This closes the back of a servo motor and carries the tail bearing, the encoder and its cover. Datum: shaft axis in the housing's end face, z rearward, y up.

Housing: a cross 129 mm over 80 mm arms, with a 117 H7 bore 5 deep and M6 threads at (±33.5, ±58). A 1.5 mm O-ring seals it. The 47 × 14 bearing starts at z −9 and floats on a spring washer 2.2 high. The shaft's neck is 12 mm. Windings reach z −3.5 between radii 33 and 53.

Encoder wings take M3 screws at (±27.5, 0), z 11; a lead clip takes one at radius 27.5, 240°, z 10.5. The cover has a 99.2 bore, 2.5 deep, and M4 screws at radius 58, 45° and every 90°. Its gasket lies at z 11, out to radius 54 and, within x ±23, to y 57.5.

Load 351 N radial, 90 N axial; coolant mist; 12,000 a year.

The shield needs a close bore and spigot in front, machined seats and a rim behind, and cored walls in between. At this volume that means an A380 die casting with 0.6 mm of stock where it is turned or milled, then painted.

A 117 js6 spigot centres it. The O-ring groove is 1.15 mm deep, which squeezes the 1.5 mm cord by 23%. The bearing boss reaches forward to z −9, inside the windings, and six ribs tie it to the spigot. Behind the spring washer 3.3 mm of metal remains.

The encoder's two seats stand 0.5 mm above the cast floor, so the cutter touches only them. A 98.9 mm rim centres the cover with 0.15 mm of play a side.

The M6 heads sink 6.5 mm into the 11 mm plate and leave 4.5 mm under them. Three arms are cored from behind. The top arm is cored from the housing side, because the gasket needs its back flat.

CAD program (CadQuery, mm):

```python
"""Rear shield."""

import math
import cadquery as cq

FLANGE_CORNER_D = 165
ARM_HALF, NOTCH_START = 40, 49.5  # the body's cross section: half an arm, and where the corner's diagonal begins
TIE_X, TIE_Y = 33.5, 58  # the M6 screws that hold the shields
TIE_CLEAR_D = 6.6
TIE_HEAD_D = 11
TIE_HEAD_DEPTH = 6.5
HOUSING_Z, HOUSING_L, HOUSING_HALF = 24, 82, 64.5
REAR_Z, REAR_T = HOUSING_Z + HOUSING_L, 11
STOCK = 0.6
EDGE_BREAK = 0.3  # on the shields' cut edges that a hand can reach
REAR_REGISTER = 117
SPIGOT_L, SPIGOT_WALL = 5, 4
O_GROOVE_W = 2
O_GROOVE_DEPTH = 1.15
O_GROOVE_AT = 1.2
REAR_BEARING, REAR_BEARING_Z = (20, 47, 14), 97  # 6204
WAVE_H = 2.2
REAR_SHAFT_HOLE = 14
REAR_POCKET = 4.5
REAR_CORING = (35.5, 48)
PITCH = {3: 0.5, 4: 0.7, 6: 1}
RIM_D = 98.9
RIM_H = 2.2
RIM_WALL = 3
ENCODER_WING_R = 27.5
ENCODER_THREAD = 7
WING_PAD = (20, 33, -10, 10)
WING_PAD_H = 0.5
LEAD_CLIP_ANGLE = 240
COVER_FLANGE_R = 54
COVER_SCREW_R = 58
COVER_THREAD = 7.8


def rounded(wire, radius):
    """A flat closed wire with all its corners rounded."""
    face = cq.Face.makeFromWires(wire)
    return face.fillet2D(radius, face.Vertices()).outerWire()


def outline(points, z, radius=0):
    """A polygon at the height z, its corners rounded."""
    wire = cq.Wire.makePolygon([cq.Vector(x, y, z) for x, y in points], close=True)
    return rounded(wire, radius) if radius else wire


def panel(z, u0, u1, v0, v1, radius=0, inset=0):
    """A rectangle at the height z, by its edges."""
    return outline([(u0 + inset, v0 + inset), (u1 - inset, v0 + inset), (u1 - inset, v1 - inset), (u0 + inset, v1 - inset)], z, radius)


def loft(*sections):
    return cq.Workplane(obj=cq.Solid.makeLoft(list(sections), True))


def revolved(points):
    """A profile of (radius, height) points, turned about the Z axis."""
    return cq.Workplane("XZ").polyline(points).close().revolve(360, (0, 0, 0), (0, 1, 0))


def spun(body, angle):
    return body.rotate((0, 0, 0), (0, 0, 1), angle)


def placed(solid, points, z):
    """Copies of a solid at points on the height z."""
    return cq.Workplane("XY", origin=(0, 0, z)).pushPoints(points).eachpoint(lambda loc: solid.moved(loc), True)


def taper(z, points, d0, d1, length):
    """Drafted bosses or pins, from d0 at the height z down to d1."""
    return placed(cq.Solid.makeCone(d1 / 2, d0 / 2, length, cq.Vector(0, 0, -length)), points, z)


def polar(r, angle):
    return r * math.cos(math.radians(angle)), r * math.sin(math.radians(angle))


def turned(point, angle):
    c, s = polar(1, angle)
    return point[0] * c - point[1] * s, point[0] * s + point[1] * c


def corners(x, y):
    return [(x, y), (-x, y), (-x, -y), (x, -y)]


def drill_depth(d, thread):
    """Depth of the tap drill's full diameter under a blind thread."""
    return thread + 2 * PITCH[d]


def tapped_hole(d, thread):
    """What drill and tap take out, down from z = 0: blind with a 140 degree point."""
    r, deep = (d - PITCH[d]) / 2, drill_depth(d, thread)
    return revolved([(0, 0), (d / 2, 0), (d / 2, -thread), (r, -thread), (r, -deep), (0, -deep - r * math.tan(math.radians(20)))]).val()


TIE_SCREWS = corners(TIE_X, TIE_Y)
COVER_SCREWS = [polar(COVER_SCREW_R, 45 + 90 * k) for k in range(4)]
ENCODER_SCREWS, LEAD_CLIP_SCREW = [(-ENCODER_WING_R, 0), (ENCODER_WING_R, 0)], polar(ENCODER_WING_R, LEAD_CLIP_ANGLE)


def level_face(part, z):
    """The largest flat face at the height z."""
    faces = [face for face in part.faces("|Z").vals() if abs(face.Center().z - z) < 0.01]
    return max(faces, key=lambda face: face.Area())


def rib_section(z, r0, r1, width):
    return panel(z, r0, r1, -width / 2, width / 2)


def spigot_profile(d):
    """A spigot of the outside diameter d, down from its shoulder at z = 0: O-ring groove and lead-in."""
    r, g = d / 2, d / 2 - O_GROOVE_DEPTH
    steps = [(r, 0), (r, O_GROOVE_AT), (g, O_GROOVE_AT), (g, O_GROOVE_AT + O_GROOVE_W), (r, O_GROOVE_AT + O_GROOVE_W), (r, SPIGOT_L - 0.5), (r - 0.5, SPIGOT_L)]
    return [(a, -b) for a, b in steps]


def cross_points(grow=0.0):
    """The shield's cross section, which follows the housing's."""
    half, arm, start = HOUSING_HALF + grow, ARM_HALF + grow, NOTCH_START + grow
    return [turned(p, 90 * k) for k in range(4) for p in ((half, arm), (start, arm), (arm, start), (arm, half))]


WIDE_POCKET, NARROW_POCKET, POCKET_INNER = ARM_HALF - 2.3, TIE_X - TIE_HEAD_D / 2 - 1.8, COVER_FLANGE_R + 1  # half widths, and the inner radius
REAR_POCKETS = {0: WIDE_POCKET, 180: WIDE_POCKET, 270: NARROW_POCKET}  # by angle, those that open to the rear


def rear_pocket_section(z, inset, half, inner):
    """Coring of one arm of the rear shield, outside the radius inner."""
    u0, u1, v, r = NOTCH_START - 2 + inset, HOUSING_HALF - 2.3 - inset, half - inset, inner + inset
    # the arc ends on the inner edge of a wide pocket, on the sides of a narrow one
    side = math.sqrt(r**2 - v**2)
    wide = side < u0
    u = max(u0, side)
    w = math.sqrt(r**2 - u**2)
    section = cq.Workplane("XY", origin=(0, 0, z)).moveTo(u, w).threePointArc((r, 0), (u, -w))
    if wide:
        section = section.lineTo(u0, -v)
    section = section.lineTo(u1, -v).lineTo(u1, v)
    if wide:
        section = section.lineTo(u0, v)
    return rounded(section.close().val(), 1.5 - inset)


def rear_shield_casting():
    back, tip, boss, well = REAR_T + STOCK, -SPIGOT_L - STOCK, REAR_BEARING_Z - REAR_Z - STOCK, REAR_T - WING_PAD_H
    seat = REAR_BEARING_Z - REAR_Z + REAR_BEARING[2] + WAVE_H
    room, spigot, bore, rim = REAR_REGISTER / 2 - SPIGOT_WALL, REAR_REGISTER / 2 + STOCK, REAR_BEARING[1] / 2 - STOCK, RIM_D / 2
    rib = loft(rib_section(seat + 1, bore + 3, room + 1, 3.8), rib_section(2, bore + 3, room + 1, 3.1))
    casting = (
        loft(outline(cross_points(0.5), -STOCK, 2.5), outline(cross_points(0.2), back, 2.2))
        .union(revolved([(0, tip), (spigot - 0.2, tip), (spigot, -STOCK), (0, -STOCK)]))
        .union(revolved([(0, back), (rim + STOCK, back), (rim + STOCK - 0.1, back + RIM_H), (0, back + RIM_H)]))
        .cut(revolved([(0, well), (rim - RIM_WALL - 0.3, well), (rim - RIM_WALL, back + RIM_H), (0, back + RIM_H)]))
    )
    # seats of the encoder's wings
    pad = loft(panel(well, *WING_PAD, 2.2, -0.2), panel(back, *WING_PAD, 2))
    for angle in (0, 180):
        casting = casting.union(spun(pad, angle))
    casting = casting.cut(revolved([(0, tip), (room, tip), (room - 0.6, seat - 1.5), (room - 2.1, seat), (0, seat)]))
    casting = casting.union(revolved([(0, boss), (bore + 4.6, boss), (bore + 5.3, seat - 1.5), (bore + 6.8, seat), (0, seat)]))
    for k in range(6):
        casting = casting.union(spun(rib, 60 * k))
    casting = (
        casting.union(taper(seat, [*ENCODER_SCREWS, LEAD_CLIP_SCREW], 7.8, 7, seat + 1))
        .cut(revolved([(0, boss), (bore + 0.2, boss), (bore - 0.3, seat - STOCK), (REAR_SHAFT_HOLE / 2 - 0.4, seat - STOCK), (REAR_SHAFT_HOLE / 2 - 0.7, REAR_T), (0, REAR_T)]))
        .cut(taper(back, TIE_SCREWS, TIE_HEAD_D - 0.8, TIE_HEAD_D - 1.6, TIE_HEAD_DEPTH))
        .cut(taper(back, COVER_SCREWS, 2.8, 2.2, COVER_THREAD))
        .cut(taper(back, corners(*REAR_CORING), 3.6, 2.8, REAR_POCKET + 3))
    )
    # pockets outside the seals: the top arm's opens to the housing, since the cover's gasket lies on its back
    floor = REAR_T - REAR_POCKET
    for angle, half, inner, mouth in (*[(*pocket, POCKET_INNER, back) for pocket in REAR_POCKETS.items()], (90, NARROW_POCKET, spigot + 0.3, -STOCK)):
        pocket = loft(rear_pocket_section(mouth, 0, half, inner), rear_pocket_section(floor, 0.4, half, inner))
        casting = casting.cut(spun(pocket, angle))
    return casting


def make_rear_shield():
    """Origin: the middle of the face that meets the housing."""
    far, bore, rim, hole = FLANGE_CORNER_D, REAR_BEARING[1] / 2, RIM_D / 2, REAR_SHAFT_HOLE / 2
    boss, top = REAR_BEARING_Z - REAR_Z, REAR_T + RIM_H
    seat = boss + REAR_BEARING[2] + WAVE_H
    back = cq.Workplane("XY", origin=(0, 0, REAR_T))
    shield = (
        rear_shield_casting()
        .cut(revolved([(far, 0), *spigot_profile(REAR_REGISTER), (bore + 12, -SPIGOT_L), (bore + 12, boss), (bore + 0.5, boss), (bore, boss + 0.5), (bore, seat), (hole, seat),
                       (hole, REAR_T + 1), (0, REAR_T + 1), (0, boss - 2), (far, boss - 2)]))
        .cut(revolved([(far, REAR_T), (rim, REAR_T), (rim, top - 0.5), (rim - 0.5, top), (0, top), (0, top + 1), (far, top + 1)]))
        .cut(cq.Workplane("XY", origin=(0, 0, REAR_T)).circle(RIM_D / 2 - 2 * RIM_WALL).extrude(RIM_H))
    )
    gasket_face = level_face(shield, REAR_T)
    pocket_wires = sorted(gasket_face.innerWires(), key=lambda wire: wire.Length())[-1 - len(REAR_POCKETS):-1]
    shield = shield.newObject([edge for wire in (gasket_face.outerWire(), *pocket_wires) for edge in wire.Edges()]).chamfer(EDGE_BREAK)
    return (
        shield.copyWorkplane(back)
        .pushPoints(TIE_SCREWS)
        .cboreHole(TIE_CLEAR_D, TIE_HEAD_D, TIE_HEAD_DEPTH)
        .pushPoints(TIE_SCREWS)
        .cskHole(TIE_CLEAR_D, TIE_HEAD_D + 2 * EDGE_BREAK, 90)
        .cut(placed(tapped_hole(4, COVER_THREAD), COVER_SCREWS, REAR_T))
        .cut(placed(tapped_hole(3, ENCODER_THREAD), [*ENCODER_SCREWS, LEAD_CLIP_SCREW], REAR_T))
    )


result = make_rear_shield()
```
